In a ride-on slope mower of about 570 kg, one beam crosses the narrow main frame behind the seat and holds the feet of the roll bar. Sizes in mm are from the centre plane, the front axle and the ground.
- The brackets of the roll bar's posts have their inner faces 360.5 to each side; the posts stand at 400.
- The frame's side plates have their outer faces 116 to each side, and can be notched from above to suit.
- The engine plate, two upright gussets (596 to 604 behind the axle) and the edges of two shelves (from 606 rearward) all rest at a height of 609.
- Two trays end against the beam, 565 behind the axle.
- A drive belt runs below: stay above 510.
- If the machine lies upside down, one post may pass its whole weight, 5.6 kN.
- 1,000 a year, outdoors.

Each post stands 284 mm outside the frame side, so the beam works as a short cantilever: 5.6 kN x 0.284 m = 1.6 kN m. A square tube of 60 x 60 x 3 has a section modulus of 11.7 cm³ and sees 136 MPa, well under half the yield of S355. A 40 mm tube with the same wall would see 341 MPa, with hardly any reserve for a fall.

Square suits the neighbours. The flat top carries engine plate, gussets and shelves at one height, with 19 mm of lap for the shelves, and the flat front meets the trays. The closed section also resists twist when the roll bar is pushed forward or back.

The beam is one length of 721 mm, sawn square, with no holes. It runs through both frame sides without a joint, and the brackets close its open ends.

The part in FreeCAD (millimetres):

```python
"""Cross beam.

z runs along it to the right, from its left end, 360.5 left of the centre plane; x points forward and y up.
The origin is the middle of the section, 595 behind the front axle and 579 above the ground.
"""

import FreeCAD as App
import Part
from FreeCAD import Vector


def rounded_bar(w, h, length, r):
    """A bar along z, centred on the z axis, with its long edges rounded."""
    bar = Part.makeBox(w, h, length, Vector(-w / 2, -h / 2, 0))
    return bar.makeFillet(r, [e for e in bar.Edges if e.BoundBox.ZLength > length / 2])


BEAM = 60
POST = 55
BAR_X = 400
BRACKET_T = 12
BRACKET_X = BAR_X - POST / 2 - BRACKET_T
w = BEAM
h = BEAM
wall = 3
length = 2 * BRACKET_X

outer = rounded_bar(w, h, length, 2 * wall)
inner = rounded_bar(w - 2 * wall, h - 2 * wall, length, wall)

result = outer.cut(inner)
Part.show(result)
```
